We need the rear housing of a robot's leg drive, 2,400 a year. It also carries the leg: up to 120 N m pass from its front joint to its tail.

Depths run backward from the front joint, all in mm. A ring gear enters there with a pilot of Ø95.9 x 3.5. Eight M4 screws on Ø104 reach up to 8.5 deep, two M3 there reach 7. The stator (bore 50, outside 84) lies from 15.5 to 35.5, with coils 3 longer at each end; a Ø94 magnet ring turns round it. The rotor's bearing, 15 x 28 x 7, lies from 32.5 to 39.5. A Ø74 circuit board lies at 45, held on Ø68; three winding ends reach it, and its heat must get out, through a thermal pad of 42 x 10 that is 2.5 thick when pressed. From 42.5 to 53 the next piece slips over the tail: bore Ø94, twelve radial M4 screws at 49.2, two 4 mm dowels on Ø85. Stay within Ø112.

Stator, bearing, board and leg all hang on this piece, so I make it in one: 6061-T6, turned from bar, with the ring-shaped motor room milled. The alloy also leads the board's heat away through a 3 mm web.

The stator is bonded on a hollow boss of Ø49.94 and stops on a shoulder. The bearing sits in the root of the same boss, against the web. The outer wall is Ø111.8 round the front screws, then narrows to Ø102, where 3 mm remain.

Six curved pockets, 17.5 mm deep, lighten the front wall between the screws and leave at least 2 mm outside.

The tail's wall is 9.4 mm thick, all of it thread for the radial screws. At 120 N m each of the twelve carries 120 / 0.047 / 12 = 213 N. Two dowel holes in its end clock the next piece. Three Ø7 holes pass the winding's ends.

CAD program (CadQuery, mm):

```python
"""Motor housing. The front joint lies at z = -21.5 (RING_BACK), and the brief's depths run from there toward -z."""

import math
import cadquery as cq

SNUG = 0.02
BOND = 0.06
LEAD = 0.4
RING_GRIP = {5: 0.005, 11: 0.008, 15: 0.01, 30: -0.01, 70: -0.02, 86: -0.02}  # by diameter, for other rings; the 28 mm ring here is not listed, and takes SNUG, which lies within N7
PILOT_PLAY = 0.12  # on diameter, of the tail in the next piece
PITCHES = {2: 0.4, 2.5: 0.45, 3: 0.5, 4: 0.7, 5: 0.8, 8: 1.25}
DOWEL_FREE = 4.05


def circle_of(count, diameter, start=0.0):
    """Points evenly spaced on a circle."""
    return [polar(diameter / 2, start + 360 * k / count) for k in range(count)]


def polar(radius, angle, centre=(0, 0)):
    return centre[0] + radius * math.cos(math.radians(angle)), centre[1] + radius * math.sin(math.radians(angle))


def seat(bearing):
    """The bore that a bearing's outer ring is pressed into."""
    return bearing[1] - RING_GRIP.get(bearing[1], SNUG)


CENTRE = [(0, 0)]
DRIVE_D, MOTOR_D, DRIVE_BORE = 112, 102, 96
MOUNT_PCD = 104
MOUNT_HOLES = circle_of(8, MOUNT_PCD, 22.5)
CLOSING_HOLES = circle_of(2, MOUNT_PCD, 90)
MOUNT_THREAD = 10
CLOSING_THREAD = 9
ROTOR_BEARING = (15, 28, 7)
RING_BACK = -21.5
STATOR_BORE = 50
STACK_FRONT = -37
STACK_BACK = -57
WEB_FRONT = -61
WEB_BACK = -64
BOARD_SEAT = -66.5
TAIL_D, TAIL_BORE, TAIL_END = 94, 75, -74.5
RADIAL_Z = -70.7
RADIAL_ANGLES = range(15, 360, 30)
TAIL_DOWELS, TAIL_DOWEL_DEPTH = circle_of(2, 85, 90), 5  # they clock the next piece on the tail
DRIVER_HOLES = circle_of(3, 68, 90)
PHASE_ANGLES = (248, 270, 292)
PHASE_HOLE_D = 7
PHASE_HOLES = [polar(31, angle) for angle in PHASE_ANGLES]
BOARD_SEAT_D = 62
WALL_POCKET, WALL_POCKET_ARC = (47, 53.5), 24  # pockets lighten both housings' walls between the screws: their inner and outer radius, and the arc between their ends' centres
MOTOR_POCKETS = (0, 45, 135, 180, 225, 315)
MOTOR_POCKET_FLOOR = -39
MOTOR_HOUSING_OUTSIDE = [
    (DRIVE_BORE / 2, RING_BACK, LEAD), (DRIVE_D / 2 - 0.1, RING_BACK, 0.3), (DRIVE_D / 2 - 0.1, -38), (MOTOR_D / 2, -53), (MOTOR_D / 2, WEB_BACK, 0.3),
    (TAIL_D / 2 - PILOT_PLAY / 2, WEB_BACK), (TAIL_D / 2 - PILOT_PLAY / 2, TAIL_END, LEAD), (TAIL_BORE / 2, TAIL_END, 0.3), (TAIL_BORE / 2, BOARD_SEAT),
    (BOARD_SEAT_D / 2, BOARD_SEAT), (BOARD_SEAT_D / 2, WEB_BACK),
    (12.5, WEB_BACK), (12.5, WEB_FRONT), (seat(ROTOR_BEARING) / 2, WEB_FRONT), (seat(ROTOR_BEARING) / 2, WEB_FRONT + ROTOR_BEARING[2], LEAD),
    (21, WEB_FRONT + ROTOR_BEARING[2]), (21, STACK_FRONT)]
MOTOR_HOUSING = [
    *MOTOR_HOUSING_OUTSIDE, (STATOR_BORE / 2 - BOND / 2, STACK_FRONT, LEAD), (STATOR_BORE / 2 - BOND / 2, STACK_BACK), (27, STACK_BACK), (27, WEB_FRONT),
    (DRIVE_BORE / 2, WEB_FRONT)]


def chamfered(corners):
    """The points of a half section whose corners are (radius, z) or (radius, z, chamfer)."""
    points = []
    for before, corner, after in zip([corners[-1], *corners], corners, [*corners[1:], corners[0]]):
        here = cq.Vector(*corner[:2])
        ends = [here + (cq.Vector(*other[:2]) - here).normalized() * corner[2] for other in (before, after)] if len(corner) > 2 else [here]
        points += [(end.x, end.y) for end in ends]
    return points


def holes(places, diameter, z0, z1, plane="XY"):
    """Round cutters between two heights."""
    return cq.Workplane(plane).workplane(offset=z0).pushPoints(places).circle(diameter / 2).extrude(z1 - z0)


def blind_threads(places, size, mouth, depth):
    """Tapped holes that go by depth (up or down) from the mouth; the tap drill goes three pitches further."""
    thread = holes(places, size, mouth, mouth + depth)
    drill = holes(places, size - PITCHES[size], mouth, mouth + depth + math.copysign(3 * PITCHES[size], depth))
    return thread.union(drill)


def radial(angle, z):
    """The plane whose z points outward from the axis at that angle and height."""
    return cq.Plane(origin=(0, 0, z), xDir=(0, 0, 1), normal=(*polar(1, angle), 0))


def wall_pockets(angles, mouth, floor):
    """Curved pockets that break into a housing's bore."""
    inner, outer = WALL_POCKET
    middle, end_radius = (inner + outer) / 2, (outer - inner) / 2
    pockets = cq.Workplane("XY", origin=(0, 0, mouth))
    for angle in angles:
        start, end = angle - WALL_POCKET_ARC / 2, angle + WALL_POCKET_ARC / 2
        pockets = (
            pockets.moveTo(*polar(inner, start))
            .threePointArc(polar(inner, angle), polar(inner, end))
            .threePointArc(polar(end_radius, end + 90, polar(middle, end)), polar(outer, end))
            .threePointArc(polar(outer, angle), polar(outer, start))
            .threePointArc(polar(end_radius, start - 90, polar(middle, start)), polar(inner, start))
            .close()
        )
    return pockets.extrude(floor - mouth)


housing = (
    cq.Workplane("XZ")
    .polyline(chamfered(MOTOR_HOUSING))
    .close()
    .revolve(360, (0, 0, 0), (0, 1, 0))
    .cut(wall_pockets(MOTOR_POCKETS, RING_BACK, MOTOR_POCKET_FLOOR))
    .cut(blind_threads(MOUNT_HOLES, 4, RING_BACK, -MOUNT_THREAD))
    .cut(blind_threads(CLOSING_HOLES, 3, RING_BACK, -CLOSING_THREAD))
    .cut(holes(DRIVER_HOLES, 2.5, WEB_FRONT, BOARD_SEAT))
    .cut(holes(PHASE_HOLES, PHASE_HOLE_D, WEB_FRONT, BOARD_SEAT))
    .cut(holes(TAIL_DOWELS, DOWEL_FREE, TAIL_END, TAIL_END + TAIL_DOWEL_DEPTH + 0.5))
)
for angle in RADIAL_ANGLES:
    housing = housing.cut(holes(CENTRE, 4, TAIL_BORE / 2 - 0.5, TAIL_D / 2, radial(angle, RADIAL_Z)))

result = housing
```
